The small camera in a quadcopter's nose needs a dark surround that hides its barrel and stays put without shading an 80° cone of view. Measured forward from the front face of the camera's square head, the barrel is 4.6 mm across and 2.3 mm long, and a 2 mm lens stands 0.5 mm out of it; the body's two halves close round the same axis with a 6.7 mm bore, widened to 7.6 mm up to 0.85 mm, and end at 3.65 mm, where a folded arm comes to rest. The yearly need is 200,000.

A cup over the barrel does all of this in one round shape. Its rim, 7.4 mm across and 0.8 mm thick, lies in the widened part of the bore with 0.05 mm to spare and is trapped when the body closes, so it needs no glue or screw.

The outside is 6.5 mm, 0.1 mm clear of the bore all round. Inside, 4.72 mm fits over the barrel with 0.06 mm on the radius. In front, a 2.1 mm hole fits round the lens and then flares at 45° to 3.2 mm, which leaves a 90° cone free in front of the lens.

The cup is 3.35 mm long. It ends 0.3 mm behind the body's front edge, so the folded arm meets that edge first.

Black ABS is injection moulded. The core forms the bore, and the mould parts at the back of the rim.

The model, in build123d:

```python
"""Camera bezel."""

from functools import cache
from build123d import *

WALL = 0.95
HOOD_Y = -16.4
BARREL_D = 4.6
BARREL_L = 2.3
HEAD_Y = HOOD_Y + WALL + 0.1  # front of the camera head's square base
BEZEL_R, BEZEL_Y, LENS_R, PUPIL_R = 3.25, -18.7, 1, 1.6
BEZEL_RIM_R, BEZEL_RIM_T = 3.7, 0.8


def turned(*points):
    """A solid of revolution about z through (radius, z) points."""
    with BuildPart() as part:
        with BuildSketch(Plane.XZ):
            Polygon(*points, align=None)
        revolve(axis=Axis.Z)
    return part.part


@cache
def make_camera_bezel():
    """A cup over the lens barrel, along z from its rim."""
    length, bore = HEAD_Y - BEZEL_Y, BARREL_D / 2 + 0.06
    with BuildPart() as bezel:
        add(turned((bore + 0.3, 0), (BEZEL_RIM_R, 0), (BEZEL_RIM_R, BEZEL_RIM_T), (BEZEL_R, BEZEL_RIM_T), (BEZEL_R - 0.03, length - 0.2), (BEZEL_R - 0.23, length),
                   (PUPIL_R, length), (LENS_R + 0.05, length - 0.55), (LENS_R + 0.05, BARREL_L + 0.05), (bore, BARREL_L + 0.05), (bore, 0.3)))
    return bezel.part


result = make_camera_bezel()
```
